- The key that a user presses to switch a drone's battery pack on and off.
- Datum: centre of the switch plunger's top; y outward, z up.
- Switch: plunger 1.8 mm across, 4 N, 0.25 mm of travel; its own spring returns it. It must not be held down at rest.
- Case wall: 1 mm thick, outer face at y 3.85 on the centre line. It leans outward 9 degrees with height and bows to a 57 mm radius.
- Opening in the wall: 12.6 x 7.2 mm, corners of 1 mm radius, centred on the datum.
- Another part lies above, its underside at z 5.9.
- The key goes in from inside the case before the switch's board, and must not fall out.
- Carried loose in bags, so it should not stand out. 0 to 40 °C.
- 20,000 needed yearly.

A loose cap between wall and switch is enough, since the switch supplies the spring. I mould it in PC-ABS, parting round its flange.

The face is 12.2 x 6.8 mm, 0.2 mm clear of the opening on every side. It follows the wall's lean and bow and lies 0.1 mm below the skin, so flat things in a bag do not press it. A pen's end or a corner that pushes it to 0.65 mm below the skin, with 4 N, still switches the pack.

Behind the wall a flange of 14 x 8.6 mm, 1 mm thick, overlaps the opening by 0.7 mm all round. It keeps the key in and sets its rest position. Its top edge is at z 4.3, clear of the part above.

A short stem, 1.6 mm across at its tip, ends 0.3 mm from the plunger, so the switch stays free at rest. A full press moves the key 0.55 mm.

The part in CadQuery (millimetres):

```python
"""Power button. The centre of the switch plunger's top is at (0, 60.5, 20.2) here; y points outward and z up."""

from math import cos, radians, tan
import cadquery as cq

WALL = 1.0
SEAM = 40.7
BELLY = 5.6
HULL_Y, HULL_END = 67.6, 60
HULL_LEAN = 9
BOARD_T = 1.0
PACK_BOARD_Y = 58
BUTTON_Z, BUTTON_SIZE = 20.2, (12.2, 6.8)
BUTTON_GAP = 0.3
SWITCH_H = 1.5


def slope(angle):
    return tan(radians(angle))


def hull_inset(z):
    return (SEAM - z) * slope(HULL_LEAN)


def hull(inset=0.0):
    """The hull's bowed tail, a leaning cone from the belly to just over the seam."""
    z0, z1 = BELLY + inset, SEAM + 2
    r0, r1 = (HULL_END - hull_inset(z) - inset / cos(radians(HULL_LEAN)) for z in (z0, z1))
    return cq.Workplane(obj=cq.Solid.makeCone(r0, r1, z1 - z0, cq.Vector(0, HULL_Y - HULL_END, z0)))


def button_prism(y0, y1, grow=0.0):
    width, height = BUTTON_SIZE
    return (
        cq.Workplane("ZX", origin=(0, y0, BUTTON_Z))
        .rect(height + 2 * grow, width + 2 * grow)
        .extrude(y1 - y0)
        .edges("|Y")
        .fillet(0.8 + grow)
    )


SWITCH_TOP = PACK_BOARD_Y + BOARD_T + SWITCH_H


def make_power_button():
    y0, y1, d = SWITCH_TOP + BUTTON_GAP, 63, 1.6
    plunger_post = cq.Solid.makeCone(
        d / 2, d / 2 + (y1 - y0) * slope(1), y1 - y0, cq.Vector(0, y0, BUTTON_Z), cq.Vector(0, 1, 0)
    )
    return (
        button_prism(60, 70)
        .intersect(hull(0.1))
        .union(button_prism(60, 70, 0.9).intersect(hull(WALL + 0.01)))
        .cut(hull(2 * WALL))
        .union(cq.Workplane(obj=plunger_post))
    )


result = make_power_button()
```
